Design the white front cover of a driverless pallet truck, 200 a year. Datum: floor z = 0, fork heels y = 0, front toward -y.

It is screwed to two steel side plates with M5 at (y, z) = (-222, 330), (-222, 620), (-222, 900) and (-98, 1,270). Their outer faces are 375 mm from the centre at y = -205 and widen 1.5 degrees to the rear. Side panels hide everything behind y = -240, slanting back to y = -115 above z = 965, and end at z = 1,308. Above them a steel top deck on each side begins at y = -141. A skirt ends at z = 252, rising to 300 in the middle.

It must show a console 678 x 212 mm, tilted 39 degrees, its upper edge at y = -168, z = 1,335; a light bar 380 x 40 mm at z = 411; and a lamp 130 x 48 mm round each front corner at z = 1,094. The battery reaches y = -330, the bumper y = -409. Expect 30 K of temperature change. The steel takes the blows.

More than a metre high and 200 a year: an injection mould is out of the question, so the cover is vacuum formed from ABS over a raised tool and trimmed on a router. The finished skin is 3 mm thick.

Forming sets the shape. Sides and top lean 1.5 degrees so that the cover leaves the tool, and the corners are R70 so that the sheet isn't drawn thin. The front is crowned at R1500, because a flat sheet this size would drum and show waves. A shallow brow is scooped below the console.

The console, lamp and light bar openings are cut afterwards, as is the raised lower edge over the skirt. The rear edge runs about 35 mm under the side panels, which hide the screws and the trimmed edge. Above the panels the cover stops in the open at y = -142, 1 mm short of the top decks.

ABS grows more than steel: over the 940 mm between the outer screws, 30 K makes 1.9 mm. The screw holes are therefore 7 mm for M5, which gives 1 mm each way at every screw. Each head needs a large washer, 15 x 1 mm: an M5 button head is 9.5 mm wide and would lap the hole's edge by only 0.25 mm once the plastic has moved.

CAD program (FreeCAD, mm):

```python
"""Front cover."""

import math
import FreeCAD as App
import Part
from FreeCAD import Vector

COVER_Y, COVER_T, COVER_RIM_R = -382, 3, 10
COVER_Z0, COVER_Z1, COVER_TOP_Y = 254, 1347, -142
CROWN_R, CORNER_R, CORNER_X, DRAFT = 1500, 70, 306, 1.5
CORNER_Y = COVER_Y + CROWN_R - math.sqrt((CROWN_R - CORNER_R) ** 2 - CORNER_X**2)
NOTCH = [(256, COVER_Z0), (188, 302)]  # x, z: where the skirt rises into the cover
BROW_Z, BROW_ANGLE, BROW_R = 1105, 23, 3500
COVER_TRIM = [(-205, 950), (-82, 1222), (-82, 1304)]  # y, z: rear edge, under the side panels
COVER_SCREWS, COVER_HOLE = [(-222, 330), (-222, 620), (-222, 900), (-98, 1270)], 7  # y, z; wide holes let the plastic grow
CONSOLE_Y, CONSOLE_Z, CONSOLE_ANGLE = -168, 1335, 39
CONSOLE_WINDOW = [(339, 0, 7), (339, -168, 50), (235, -212, 200)]  # right half, on the slope
LAMP_Z = 1094
LAMP_H = 48
LAMP_FRONT, LAMP_SIDE = (301, 361, 67), (-338, -235.5, 46)  # its window in x and in y: from, to, depth
BAR_Z = 411
BAR_L = 380
BAR_H = 40
PANEL_X = 392
SIDE_T = 5
X = Vector(1, 0, 0)
Y = Vector(0, 1, 0)
Z = Vector(0, 0, 1)
SIDES = (-1, 1)


def tan(angle):
    return math.tan(math.radians(angle))


def both(*half):
    """A whole outline from its right half."""
    return [*half, *((-c[0], *c[1:]) for c in reversed(half))]


def outline(place, *corners):
    """A polygonal face drawn on place; a corner's third number is its radius."""
    points = [Vector(c[0], c[1], 0) for c in corners]
    bends = []
    for i, c in enumerate(corners):
        p = points[i]
        r = c[2] if len(c) > 2 else 0
        a = (points[i - 1] - p).normalize()
        b = (points[(i + 1) % len(points)] - p).normalize()
        half = a.getAngle(b) / 2
        start = p + a * (r / math.tan(half))
        middle = p + (a + b).normalize() * (r / math.sin(half) - r)
        end = p + b * (r / math.tan(half))
        bends.append((r, [place.multVec(v) for v in (start, middle, end)]))
    edges = []
    for i, (r, (start, middle, end)) in enumerate(bends):
        if r:
            edges.append(Part.Arc(start, middle, end).toShape())
        edges.append(Part.LineSegment(end, bends[(i + 1) % len(bends)][1][0]).toShape())
    return Part.Face(Part.Wire(edges))


def facing(y):
    """The plane at y on which x and z are drawn; it looks toward the front."""
    return App.Placement(Vector(0, y, 0), App.Rotation(X, 90))


def sideways(x):
    """The plane at x on which y and z are drawn."""
    return App.Placement(Vector(x, 0, 0), App.Rotation(Vector(1, 1, 1), 120))


def side_x(y, inset):
    """Where the cover's drafted side lies at y, inset from its outside."""
    return CORNER_X + (CORNER_R - inset) / math.cos(math.radians(DRAFT)) + (y - CORNER_Y) * tan(DRAFT)


def side_plate_place(s):
    return App.Placement(Vector(s * side_x(0, COVER_T + SIDE_T / 2), 0, 0), App.Rotation(Z, -s * DRAFT))


COVER_X = side_x(COVER_TRIM[-1][0], 0)
CONSOLE = App.Placement(Vector(0, CONSOLE_Y, CONSOLE_Z), App.Rotation(X, CONSOLE_ANGLE))


def cover_plan(inset, low, back):
    """The crowned front, its round corners and the drafted sides."""
    r = CORNER_R - inset
    crown = Vector(0, COVER_Y + CROWN_R, low)
    corner = Vector(CORNER_X, CORNER_Y, low)
    to_crown = (corner - crown).normalize()
    to_side = Vector(math.cos(math.radians(DRAFT)), -math.sin(math.radians(DRAFT)), 0)
    right = [
        corner + to_crown * r,
        corner + (to_crown + to_side).normalize() * r,
        corner + to_side * r,
        Vector(side_x(back, inset), back, low),
    ]
    left = [Vector(-p.x, p.y, p.z) for p in right]
    return Part.Face(Part.Wire([
        Part.Arc(left[0], Vector(0, COVER_Y + inset, low), right[0]).toShape(),
        Part.Arc(right[0], right[1], right[2]).toShape(),
        Part.LineSegment(right[2], right[3]).toShape(),
        Part.LineSegment(right[3], left[3]).toShape(),
        Part.LineSegment(left[3], left[2]).toShape(),
        Part.Arc(left[2], left[1], left[0]).toShape(),
    ]))


def cover_body(inset, low=COVER_Z0 - 40, back=-60):
    """The solid that the cover's skin encloses, inset from its outside."""
    body = cover_plan(inset, low, back).extrude(Vector(0, 0, COVER_Z1 + 20 - low))
    top = App.Placement(Vector(0, COVER_TOP_Y, COVER_Z1 - inset), App.Rotation(X, DRAFT))
    body = body.cut(Part.makeBox(1000, 1000, 300, Vector(-500, -500, 0)).transformed(top.toMatrix()))
    body = body.cut(Part.makeBox(1000, 1000, 300, Vector(-500, -500, -inset)).transformed(CONSOLE.toMatrix()))
    rim = [e for e in body.Edges if e.BoundBox.ZMin > BROW_Z and e.CenterOfMass.y < back - 1]
    body = body.makeFillet(COVER_RIM_R - inset, rim)
    # the scooped brow
    brow = App.Placement(Vector(0, COVER_Y, BROW_Z), App.Rotation(X, -BROW_ANGLE))
    scoop = Part.makeCylinder(BROW_R + inset, 260, Vector(0, -BROW_R, -60))
    body = body.cut(scoop.transformed(brow.toMatrix()))
    scooped = [f for f in body.Faces if isinstance(f.Surface, Part.Cylinder) and abs(f.Surface.Radius - BROW_R - inset) < 0.01][0]
    return body.makeFillet(COVER_RIM_R - inset, scooped.Edges)


def lamp_front(s):
    """A lamp's window is cut by halves: this one from the front, the next from the side."""
    z0, z1 = LAMP_Z - LAMP_H / 2 - 0.5, LAMP_Z + LAMP_H / 2 + 0.5
    x0, x1 = s * LAMP_FRONT[0], s * LAMP_FRONT[1]
    r = LAMP_H / 2 - 2
    return outline(facing(COVER_Y), (x0, z0, r), (x1, z0, 7), (x1, z1, 7), (x0, z1, r))


def lamp_side(s):
    z0, z1 = LAMP_Z - LAMP_H / 2 - 0.5, LAMP_Z + LAMP_H / 2 + 0.5
    return outline(sideways(s * COVER_X), (LAMP_SIDE[0], z0, 7), (LAMP_SIDE[1], z0, 9), (LAMP_SIDE[1], z1, 9), (LAMP_SIDE[0], z1, 7))


def cover_notch(y):
    (x0, z0), (x1, z1) = NOTCH
    return outline(facing(y), *both((x0 + (x0 - x1) / 4, z0 - (z1 - z0) / 4), (x1, z1, 8)))


def bar_slot(y):
    r = (BAR_H + 1) / 2
    end = (BAR_L + 1) / 2
    x = end - r
    return Part.Face(Part.Wire([
        Part.LineSegment(Vector(-x, y, BAR_Z - r), Vector(x, y, BAR_Z - r)).toShape(),
        Part.Arc(Vector(x, y, BAR_Z - r), Vector(end, y, BAR_Z), Vector(x, y, BAR_Z + r)).toShape(),
        Part.LineSegment(Vector(x, y, BAR_Z + r), Vector(-x, y, BAR_Z + r)).toShape(),
        Part.Arc(Vector(-x, y, BAR_Z + r), Vector(-end, y, BAR_Z), Vector(-x, y, BAR_Z - r)).toShape(),
    ]))


def cover_trim(x):
    """What is kept, seen from the side."""
    return outline(
        sideways(x),
        (COVER_Y - 20, COVER_Z0),
        (COVER_TRIM[0][0], COVER_Z0),
        *COVER_TRIM,
        (COVER_TOP_Y, COVER_TRIM[-1][1], 7),
        (COVER_TOP_Y, COVER_Z1 + 10),
        (COVER_Y - 20, COVER_Z1 + 10),
    )


cover = cover_body(0).cut(cover_body(COVER_T, COVER_Z0 - 60, -40))
cover = cover.common(cover_trim(-PANEL_X).extrude(X * (2 * PANEL_X)))

cover = cover.cut(cover_notch(COVER_Y + 50).extrude(Y * -60))
cover = cover.cut(bar_slot(COVER_Y + 50).extrude(Y * -60))

slope = CONSOLE.Rotation.multVec(Z)
window = outline(CONSOLE, *both(*CONSOLE_WINDOW))
window.translate(slope * -(COVER_T + 1))
cover = cover.cut(window.extrude(slope * (2 * (COVER_T + 1))))

for s in SIDES:
    cover = cover.cut(lamp_front(s).extrude(Y * LAMP_FRONT[2]))
    cover = cover.cut(lamp_side(s).extrude(X * (-s * LAMP_SIDE[2])))
    for y, z in COVER_SCREWS:
        hole = Part.makeCylinder(COVER_HOLE / 2, 4 * COVER_T, Vector(s * (COVER_T + SIDE_T / 2) - 2 * COVER_T, y, z), X)
        cover = cover.cut(hole.transformed(side_plate_place(s).toMatrix()))

result = cover.removeSplitter()
Part.show(result)
```
